Sixty steel balls of 25 mm run in one row on a 525.5 mm circle, and neighbours must never rub. Design the piece that goes between each two. Ball centres stand 27.5 mm apart on average.

The piece travels with the balls in a groove of 13 mm radius, formed half in each of two rings with a 3 mm gap between them. Balls and pieces are fed in one by one through a 30 mm radial hole. For the last ball, the whole row has to close up by at least 10 mm. The piece carries only the push of one ball on the next, at less than 1 rpm, in grease, from -25 to 50 C. Grease should be able to pass along the row. With 60 in each drive, that makes 72,000 a year.

At 72,000 a year this is a moulded part, and PA6 slides well on greased steel. Each side has a cup with the ball's own radius, 12.5, so the push is spread and the spacer stays in line between its two balls.

The web would be 2.3 mm thick on the axis, which sets the balls 27.3 apart. That leaves 0.2 per gap, or 12 mm round the row, enough for the last ball to go in.

Outside it is 22 across and 10 long, so it passes the filling hole and leaves room in the groove for grease to pass round it. A waist of 13 mm follows the backs of the cups and keeps their rims near 2.3, which fill and cool evenly. A 6 mm hole through the middle holds a little grease against both balls. It is moulded lying down: the two mould halves form the waist, and a slide from each end forms the cups.

The model, in build123d:

```python
"""Spacer."""

from build123d import *

BALL_D = 25
SPACER_D, SPACER_W, SPACER_WEB, SPACER_WAIST, SPACER_HOLE, SPACER_LAND = 22, 10, 2.3, 13, 6, 1.5

r, z = SPACER_D / 2, SPACER_W / 2
with BuildPart() as spacer:
    with BuildSketch(Plane.XZ):
        Polygon((SPACER_HOLE / 2, 0), (SPACER_WAIST / 2, 0), (r, z - SPACER_LAND), (r, z), (SPACER_HOLE / 2, z), align=None)
        with Locations((0, (SPACER_WEB + BALL_D) / 2)):
            Circle(BALL_D / 2, mode=Mode.SUBTRACT)
        mirror(about=Plane.XZ)
    revolve(axis=Axis.Z)

result = spacer.part
```
